Between the motor's pinion and the roller's gear of a pool cleaning robot, one gear passes the drive on. It turns freely on a fixed plastic pin, in open pool water.

- Pin: 10 mm at its tip and 10.2 mm at its root, between a shoulder and a 12 mm washer 8.5 mm apart.
- Pinion: module 2, 20°, 16 teeth, 38 mm from the pin's axis.
- Roller gear: module 2, 20°, 30 teeth, 52 mm from the pin's axis. Both gears are 8 mm wide; seen from the pin, they stand 137° apart.
- Tooth load when the drive jams: 88 N at the pinion, 77 N at the roller gear; 44 rpm, both ways.
- Sand and chlorinated water, no grease.
- 40,000 a year.

The centre distances settle the teeth: 22 of module 2 fit both 38 mm and 52 mm. The face is 8 mm wide like its neighbours', which leaves 0.5 mm of end play between shoulder and washer.

The two tooth loads do not cancel but add up on the pin, in the worse direction of turning to about 175 N at a jam. Over a 10.5 mm bore, 8 mm long, that is 175 / 84 = 2.1 MPa, at a sliding speed of only 0.02 m/s. Moulded acetal takes this with water alone, so there is no separate bush. The bore leaves 0.3 mm of play at the pin's thick end and 0.5 mm at its tip, room for fine sand to wash through.

Hub and rim keep the full width, for bearing length and tooth strength. Between them a web of 3 mm sits in the middle, so that the gear cools evenly and stays flat.

CAD program (CadQuery, mm):

```python
"""Idler gear."""

import math
import cadquery as cq

MODULE = 2
IDLER_Z = 22
GEAR_W = 8
BACKLASH = 0.35
IDLER_PIN = 10


def polar(r, degrees):
    return r * math.cos(math.radians(degrees)), r * math.sin(math.radians(degrees))


def turned(*points):
    """A body of revolution about Z through points (r, z)."""
    return cq.Workplane("XZ").polyline(points).close().revolve(360, (0, 0), (0, 1))


def gear_teeth(teeth):
    """Involute spur teeth, with a tooth on +Y."""
    pitch, angle = MODULE * teeth / 2, math.radians(20)
    base, root, tip = pitch * math.cos(angle), pitch - 1.25 * MODULE, pitch + MODULE
    involute = lambda a: math.tan(a) - a
    half = lambda r: math.degrees((math.pi * MODULE / 2 - BACKLASH / 2) / (2 * pitch) + involute(angle) - involute(math.acos(min(base / r, 1))))
    at = lambda r, s, k: polar(r, 90 + k * 360 / teeth + s * half(r))
    start = max(base, root + 0.7)
    profile = cq.Workplane("XY").moveTo(*at(root, -1, 0))
    for k in range(teeth):
        if k > 0:
            profile = profile.lineTo(*at(root, -1, k))
        profile = (
            profile.lineTo(*at(start, -1, k))
            .threePointArc(at(pitch, -1, k), at(tip, -1, k))
            .lineTo(*at(tip, 1, k))
            .threePointArc(at(pitch, 1, k), at(start, 1, k))
            .lineTo(*at(root, 1, k))
        )
    return (
        profile.close()
        .extrude(GEAR_W)
        .edges("|Z")
        .filter(lambda e: math.hypot(e.Center().x, e.Center().y) < root + 0.1)
        .fillet(0.3 * MODULE)
    )


def gear_blank(teeth, hub):
    """A gear with its web in the middle, between rim and hub."""
    rim = MODULE * (teeth / 2 - 1.25) - 2.6
    gear = gear_teeth(teeth)
    for face, floor in ((-1, 2.5), (GEAR_W + 1, GEAR_W - 2.5)):
        gear = gear.cut(turned((hub - 0.1, face), (rim + 0.1, face), (rim, floor), (hub, floor)))
    return gear


result = (
    gear_blank(IDLER_Z, IDLER_PIN / 2 + 2.8)
    .faces(">Z")
    .workplane(origin=(0, 0, 0))
    .hole(IDLER_PIN + 0.5)
)
```
